This body joins the left print head of a two-head 3D printer to its carriage; 100 a year. From the centre of the carriage's top face (x along the beam, y rearward, z up), the carriage is 45.4 × 27 mm with M3 threads on 20 × 20, and the 20 mm wide beam reaches down to z = -28. A 4 mm plate, up to 44 mm wide between y = -49 and 15, lies at z = 7 and carries a 22 mm heat sink at y = -37.5; the heater below z = -35 runs at 280 °C. M3 screws of the extruder (x = ±17.5, y = -39.5) and of a board holder (x = ±18, y = 9) come down through the plate and end at its underside. A 40 mm fan (holes on 32, centre at z = -9) blows at the sink from the front, and a 40 mm blower closes the rear at y = 24, with screws at x = 17, z = 5 and x = -17, z = -29. At y = 17 this head's 9 mm toothed belt (2 mm pitch) ends at z = -8 with 85 N, and the other head's belt passes at z = -21. A grip of 21.6 × 9.8 mm, with ears 27.6 mm wide and 2.5 mm thick, goes in from the rear and keeps the teeth of this head's belt in the body; the blower shuts it in. A 12.8 × 5.8 × 6 mm switch faces -x under the plate, and an air duct hangs below on screws at x = ±5, y = -19.5. The next head comes within 55 mm.

Belts, air and screws cross this body in three directions. PA12 printed in powder makes all those channels in one piece without supports.

The body straddles the beam: a cage for the hot end in front, a 10 mm belt wall behind and a 7 mm bridge on the carriage. It is 44 mm wide, so two bodies at 55 mm stay 11 mm apart. A recess locates the plate, and the carriage's screws clamp plate and bridge together.

The heat sink hangs in a 23 mm bore. A 29 mm opening lets the fan's air in, and slots in both sides let it out. The body ends 3 mm above the heater, which needs a temperature test.

The head's own belt ends in ten grooves, five for each end. At 85 N each tooth carries 17 N, or 17 / (0.8 × 9) = 2.4 MPa in shear. The other belt runs through a slit 3 mm wide.

The switch has a pocket under the plate. Fan, blower and duct screw into plain pilot holes.

CAD program (CadQuery, mm):

```python
"""Left head body. z = 0 lies 1 mm above the carriage's top face."""

import cadquery as cq

CLEAR = {2.2: 2.7, 2.5: 2.9, 2.9: 3.4, 3: 3.4, 4: 4.5, 5: 5.5, 6: 6.6}     # clearance holes, ISO 273 medium
PILOT = {2.2: 1.7, 2.9: 2.3}                    # for thread-forming screws in plastic
LEAD_IN, PLAY = 0.5, 0.4                        # PLAY: across a printed pocket
BLOCK_H = 13
BLOCK_HOLES = 20
BEAM_H = 15
BEAM_Z = -29
PLATE_T = 4
BELT_T = 1.4
BELT_PITCH = 2
BELT_GAP, BELT_GROOVE, GROOVE_SUNK = 0.75, 1.2, 0.2      # a jaw: the slit for the belt's back, and the grooves for its teeth
BELT_LAND = BELT_T / 2 - BELT_GAP
X_BELT_Z = {-1: -9, 1: -22}
X_BELT_Y = 17
NOZZLE_Y = -37.5
HEAD_W = 44
PAD_Z = BEAM_Z + BEAM_H + BLOCK_H
PLATE_Z, BODY_BOTTOM, BODY_FRONT, BODY_BACK = 6, -33, -52.5, 24
DECK_Z = PLATE_Z + PLATE_T
FAN_Z = -10
FAN_HOLES = 32
BLOWER_SCREWS = [(17, 4), (-17, -30)]
GRIP_W, GRIP_H, GRIP_EARS = 22, 10.2, (28, 2.5)
SWITCH, SWITCH_AT = (12.8, 5.8, 6), (20.5, -20)
EXTRUDER_SCREWS = [(-17.5, -39.5), (17.5, -39.5)]
DUCT_SCREWS = [(-5, -19.5), (5, -19.5)]
HOLDER_SCREWS = [(-18, 9), (18, 9)]


def both(size):
    return -size / 2, size / 2


def corners(a, at=(0, 0)):
    """Four points on a square."""
    return [(at[0] + u, at[1] + v) for u in both(a) for v in both(a)]


def mirrored(points):
    """Closes a half outline about u = 0."""
    return points + [(-u, v) for u, v in reversed(points)]


def block(x, y, z):
    """A box between limits."""
    size = [max(span) - min(span) for span in (x, y, z)]
    return cq.Workplane("XY").box(*size, centered=False).translate((min(x), min(y), min(z)))


def rods(axis, points, d, span):
    """Round bars along Y or Z. Their points are x, z for Y; x, y for Z."""
    low, high = span
    if axis == "Y":
        return cq.Workplane("XZ", origin=(0, high, 0)).pushPoints(points).circle(d / 2).extrude(high - low)
    return cq.Workplane("XY", origin=(0, 0, low)).pushPoints(points).circle(d / 2).extrude(high - low)


def seat(d, mouth, floor, at=(0, 0), lead=LEAD_IN):
    """The tool for an upright bore, open below, with a lead-in chamfer at its mouth."""
    return (
        cq.Workplane("XZ", origin=(*at, 0))
        .polyline([(0, mouth), (d / 2 + lead, mouth), (d / 2, mouth + lead), (d / 2, floor), (0, floor)])
        .close()
        .revolve(360, (0, 0, 0), (0, 1, 0))
    )


def groove_row(count):
    """Where the grooves of a belt's jaw lie: along the belt, and across it from its centre line toward its teeth."""
    return [(BELT_PITCH * (k - (count - 1) / 2), GROOVE_SUNK - BELT_LAND) for k in range(count)]


def make_head_body(side):
    """Straddles the beam: a cage for the hot end in front, the belt wall behind. Its own belt ends in a jaw; the other runs through."""
    x, fan_screws = both(HEAD_W), corners(FAN_HOLES, at=(0, FAN_Z))
    body = (
        cq.Workplane("YZ")
        .polyline([(BODY_FRONT, BODY_BOTTOM), (-14.5, BODY_BOTTOM), (-14.5, PAD_Z), (14, PAD_Z), (14, BODY_BOTTOM), (BODY_BACK, BODY_BOTTOM),
                   (BODY_BACK, DECK_Z), (BODY_FRONT, DECK_Z)])
        .close()
        .extrude(HEAD_W / 2, both=True)
        .edges("|Z").edges("<Y").chamfer(1.5)
    )
    plate = (
        cq.Workplane("XY", origin=(0, 0, PLATE_Z))
        .polyline(mirrored([(11.3, -49.3), (11.3, -43.8), (HEAD_W, -43.8), (HEAD_W, 15.3)]))
        .close()
        .extrude(PLATE_T)
    )
    body = (
        body.cut(plate)      # locates the plate
        .cut(seat(23, BODY_BOTTOM, PLATE_Z, (0, NOZZLE_Y)))
        .cut(rods("Y", [(0, FAN_Z - 1)], 29, (BODY_FRONT, NOZZLE_Y)))
        .cut(block(x, (-38, -18), (-22, -4)).edges("|X").fillet(4))      # the cooling air leaves here
        .cut(rods("Y", fan_screws, PILOT[2.9], (BODY_FRONT, BODY_FRONT + 7.5)))
        .cut(rods("Z", corners(BLOCK_HOLES), CLEAR[3], (PAD_Z, PLATE_Z)))
        .cut(rods("Z", EXTRUDER_SCREWS + HOLDER_SCREWS, CLEAR[3], (PLATE_Z - 2, PLATE_Z)))
    )

    own, other = [(z - GRIP_H / 2, z + GRIP_H / 2) for z in (X_BELT_Z[side], X_BELT_Z[-side])]
    for span in (own, other):
        body = body.cut(block(x, (X_BELT_Y - 1.5, X_BELT_Y + 1.5), span))
    body = (
        body.union(block(both(GRIP_W), (X_BELT_Y - 1.5, X_BELT_Y + BELT_LAND), own))
        .cut(rods("Z", [(u, X_BELT_Y - v) for u, v in groove_row(10)], BELT_GROOVE, own))      # the belt's teeth face the front
        .cut(block(both(GRIP_W), (X_BELT_Y + BELT_LAND, BODY_BACK), own))
        .cut(block(both(GRIP_EARS[0]), (BODY_BACK - GRIP_EARS[1], BODY_BACK), own))
    )

    (switch_x, y), (length, width, high) = SWITCH_AT, SWITCH      # the homing switch is pushed back against its pocket's end
    return (
        body.cut(block((side * (switch_x - length), side * (switch_x + PLAY)), both(width + PLAY), (PLATE_Z - high, PLATE_Z)).translate((0, y, 0)))
        .cut(block((side * switch_x, side * HEAD_W), (y - 1.6, y + 1.6), (PLATE_Z - high + 1.2, PLATE_Z)))
        .cut(rods("Y", BLOWER_SCREWS, PILOT[2.9], (BODY_BACK - 7.6, BODY_BACK)))
        .cut(rods("Z", DUCT_SCREWS, PILOT[2.9], (BODY_BOTTOM, BODY_BOTTOM + 8)))
    )


def make_left_head_body():
    return make_head_body(-1)


result = make_left_head_body()
```
